- Purpose: holds the inner ring of a turntable's bearing on its spindle, from below.
- Bearing: 60 mm bore, edges rounded by 0.65. Its stationary outer ring begins at 74.7 mm diameter.
- The spindle ends 0.2 mm above the bearing's lower face. It has a 36 mm bore and eight M4 threads on a 48 circle, 9.5 deep.
- A 22 mm drive shaft passes through the middle.
- Stationary parts lie 14.5 mm below the bearing's lower face; the piece and its screw heads turn above them.
- The screws are drawn up crosswise to 1.5 N m.
- Oily, closed space. 200 a year.

The ring must press on the bearing and not on the spindle. The spindle's 0.2 mm step back sees to that, so the ring itself can be a plain flat disc.

Its outside is 68 mm. That covers the inner ring from its rounded edge at 61.3 mm outwards, 3.3 mm wide, and stays 3.3 mm clear of the outer ring. The 36 mm bore matches the spindle's and leaves 7 mm round the drive shaft.

The thickness is 6 mm. With 4 mm screw heads the stack is 10 mm, which leaves 4.5 mm above the stationary parts. Eight screws spread the clamping round the ring.

It is laser-cut from S355 plate, with no bends. The 4.5 mm screw holes are drilled afterwards in a jig. Zinc plating protects it.

The model, in OpenSCAD:

```openscad
// Clamp ring. Origin: the middle of its underside; its top, at z = 6, lies against the bearing's lower face.

$fn = 96;

clear_4 = 4.5;
clamp_d = 68;
clamp_bore = 36;
clamp_t = 6;
clamp_circle = 48;
clamp_screws = 8;

module circle_of(count, diameter, start = 0) {
    for (k = [0 : count - 1])
        rotate(start + 360 * k / count)
            translate([diameter / 2, 0])
                children();
}

linear_extrude(height = clamp_t)
    difference() {
        circle(d = clamp_d);
        circle(d = clamp_bore);
        circle_of(clamp_screws, clamp_circle)
            circle(d = clear_4);
    }
```
